- Where a pool robot's pump shaft leaves its dry motor housing, this part keeps the water out.
- Datum: the housing's flat nose, 62 across, on the shaft's axis; toward the propeller is positive, in mm.
- The nose is 4 thick, with a 22 bore and two 4.3 holes 18 to each side. Behind it sits the motor, with M4 threads there; its pilot fills the bore up to −2.
- Shaft: 8 across, stainless, 2,800 rpm.
- Above: the filter tub's underside, at radius 32.7 over the head and 1.2 above the axis beyond it.
- Below: a half-round water guide ends at +3, with radius 38.6 inside and 40.2 outside. It must be centred and closed.
- 3 m of water, chlorinated or salt, to 35 °C; 1,000 hours.
- 20,000 a year.

A shaft at 2,800 rpm for 1,000 hours is the hardest seal in the robot, so I put two 8 × 16 × 7 double-lip seals in line, with grease between them. Their 22 mm boss is bored 14.5 mm deep. Glass-filled PBT keeps that bore round.

- Seals must share the motor's centre. A short spigot enters the 22 mm bore ahead of the motor's pilot, and six crush ribs centre it there without play.
- An O-ring of 45 × 2 mm lies in a groove 1.54 mm deep on the nose, squeezed by 23%. Water pressure pushes the head home.
- Two M4 screws on raised seats clamp head, nose and motor together. Their holes lie inside the O-ring, so each screw needs a bonded seal of 4.6 × 9 × 1 mm under its head, or water runs down it into the housing.
- The disc is 64 mm across and 4 mm thick, 0.7 mm under the tub.
- On the lower half a skirt runs out to 41 mm radius and closes the water guide's end. Its lip fits inside the guide with 0.2 to 0.4 mm of play.

A two-plate mould forms it all along the shaft's axis.

The part in build123d (millimetres):

```python
"""Pump head. Carries two shaft seals with grease between them; its spigot shares the nose's bore with the motor's pilot, where six crush ribs centre it. z runs along the shaft toward the propeller, with the nose's face at z = -11; the tub lies toward +y"""

import math
from build123d import *

WALL, THIN = 2.8, 2
DRAFT = 0.6
GAP = 0.3  # seams and running fits
HUMP_R, RAMP = 35.5, 4  # the tub's rear floor lies RAMP above the axis
GUIDE_R = 41
GUIDE_BORE = 37.8
NOSE_AT, NOSE_T, HEAD_T, HEAD_RING = -11, 4, 4, (45, 2)
TOWER_R = 31
SHAFT_D = 8
SEAL_D = 16
SEAL_W = 7
SEAL_BOSS = 22
PUMP_PCD = 36
MOTOR_HOLE = 4.3
SEAT_D = 10
MOTOR_PILOT = 22
PUMP_PILOT_L = 2
HEAD_TOP, PUMP_FACE = NOSE_AT + HEAD_T, NOSE_AT - NOSE_T
PUMP_SEAT, PUMP_SEAL = HEAD_TOP + 3, HEAD_TOP + 2 * SEAL_W + 0.5


def slope(length, angle=DRAFT):
    return abs(length) * math.tan(math.radians(angle))


def bends(corners):
    """For each corner: its place, the directions in and out, the angle between them, and its radius."""
    points = [Vector(c[0], c[1]) for c in corners]
    for a, b, c, corner in zip(points[-1:] + points[:-1], points, points[1:] + points[:1], corners):
        u, v = (b - a).normalized(), (c - b).normalized()
        yield b, u, v, math.atan2(u.cross(v).Z, u.dot(v)), corner[2] if len(corner) > 2 else 0


def grown(corners, grow):
    """The corners (u, v) or (u, v, radius) of a closed outline, moved outward by grow."""
    sense = math.copysign(1, sum(turn for _, _, _, turn, _ in bends(corners)))
    moved = []
    for at, u, v, turn, radius in bends(corners):
        at += Vector(u.Y + v.Y, -u.X - v.X) * (sense * grow / (1 + u.dot(v)))
        moved.append((at.X, at.Y, radius and max(radius + grow * math.copysign(1, turn * sense), 0.2)))
    return moved


def outline(corners, grow=0.0):
    """A closed outline of lines and tangent arcs."""
    stops = []
    for (_, u, v, turn, _), (x, y, radius) in zip(bends(corners), grown(corners, grow)):
        at, leg = Vector(x, y), radius * math.tan(abs(turn) / 2)
        stops.append((at - u * leg, at + (v - u).normalized() * (radius / math.cos(turn / 2) - radius), at + v * leg) if radius else (at,))
    edges = []
    for here, there in zip(stops, stops[1:] + stops[:1]):
        edges += [Edge.make_three_point_arc(*here)] if len(here) > 1 else []
        edges += [Edge.make_line(here[-1], there[0])] if (here[-1] - there[0]).length > 1e-6 else []
    return Wire(edges)


def rect(u0, u1, v0, v1, radius=0):
    return [(u0, v0, radius), (u1, v0, radius), (u1, v1, radius), (u0, v1, radius)]


def both(places):
    """Places, and their mirror images across x = 0."""
    return places + [(-p[0], *p[1:]) for p in places if p[0]]


def prism(corners, start, end, on=Plane.XY, grow=0.0, draft=0.0):
    """An outline extruded from start to end, narrowing by the draft angle (widening, if that is negative)."""
    first = on.offset(start) * outline(corners, grow)
    if not draft:
        return Solid.extrude(Face(first), on.z_dir * (end - start))
    return Solid.make_loft([first, on.offset(end) * outline(corners, grow - slope(end - start, draft))], ruled=True)


def turned(profile, on=Plane.XY, angle=360):
    """An outline of (radius, height) revolved about the plane's normal; less than a turn lies evenly about its x axis."""
    return on * Solid.revolve(Face(Plane.XZ * outline(profile)).rotate(Axis.Z, 0 if angle == 360 else -angle / 2), angle, Axis.Z)


def post(d, start, end, at=(0, 0), on=Plane.XY, draft=DRAFT):
    """A round boss or core pin, d across at start and narrowing toward end."""
    return turned([(0, start), (d / 2, start), (d / 2 - slope(end - start, draft), end), (0, end)], on.shift_origin(on.from_local_coords((*at[:2], 0))))


def bore(d, start, end, at=(0, 0), on=Plane.XY, lead=0.0, draft=0.0):
    """A plain hole from its mouth at start, with a lead-in chamfer."""
    way = math.copysign(1, end - start)
    mouth = [(d / 2 + lead, start), (d / 2, start + way * lead)] if lead else [(d / 2, start)]
    return turned([(0, start), *mouth, (d / 2 - slope(end - start, draft), end), (0, end)], on.shift_origin(on.from_local_coords((*at[:2], 0))))


def ring_of(solids, count, first=0.0):
    """Copies at even steps about the z axis."""
    return [s.rotate(Axis.Z, first + 360 * k / count) for k in range(count) for s in solids]


def cut(*solids):
    add(solids, mode=Mode.SUBTRACT)


(ring, cord), spigot, tip = HEAD_RING, (MOTOR_PILOT - GAP) / 2, PUMP_FACE + PUMP_PILOT_L + 0.2
screws = both([(PUMP_PCD / 2, 0)])
with BuildPart() as head:
    add([post(2 * (HUMP_R - WALL - 0.7), NOSE_AT, HEAD_TOP), post(SEAL_BOSS, HEAD_TOP, PUMP_SEAL), *[post(SEAT_D, HEAD_TOP, PUMP_SEAT, at) for at in screws]])
    add(turned([(spigot - THIN, NOSE_AT), (spigot - THIN + 0.2, tip), (spigot - 0.4, tip), (spigot, tip + 0.4), (spigot, NOSE_AT)]))
    add(ring_of([turned([(spigot - 0.5, NOSE_AT), (spigot - 0.5, tip + 0.1), (MOTOR_PILOT / 2 + 0.02, tip + 0.9), (MOTOR_PILOT / 2 + 0.02, NOSE_AT)], angle=4)], 6))
    skirt = turned([(TOWER_R - 2, NOSE_AT), (GUIDE_R, NOSE_AT), (GUIDE_R - 0.1, HEAD_TOP - 1), (GUIDE_BORE + 0.6, HEAD_TOP - 1), (GUIDE_BORE + 0.4, HEAD_TOP + 2), (GUIDE_BORE - 1.6, HEAD_TOP + 2), (GUIDE_BORE - 1.8, HEAD_TOP - 1), (TOWER_R - 2, HEAD_TOP - 1)])
    add(skirt & prism(rect(-50, 50, -50, RAMP - WALL - 0.6), NOSE_AT, HEAD_TOP + 2, draft=1))
    cut(turned([(ring / 2 - 0.3, NOSE_AT), (ring / 2 + cord + 0.4, NOSE_AT), (ring / 2 + cord + 0.4, NOSE_AT + 0.77 * cord), (ring / 2 - 0.3, NOSE_AT + 0.77 * cord)]))
    cut(bore(SEAL_D + 0.1, PUMP_SEAL, HEAD_TOP, lead=0.5, draft=DRAFT), bore(SHAFT_D + 3, HEAD_TOP, NOSE_AT), *[bore(MOTOR_HOLE, PUMP_SEAT, NOSE_AT, at) for at in screws])

result = head.part
```
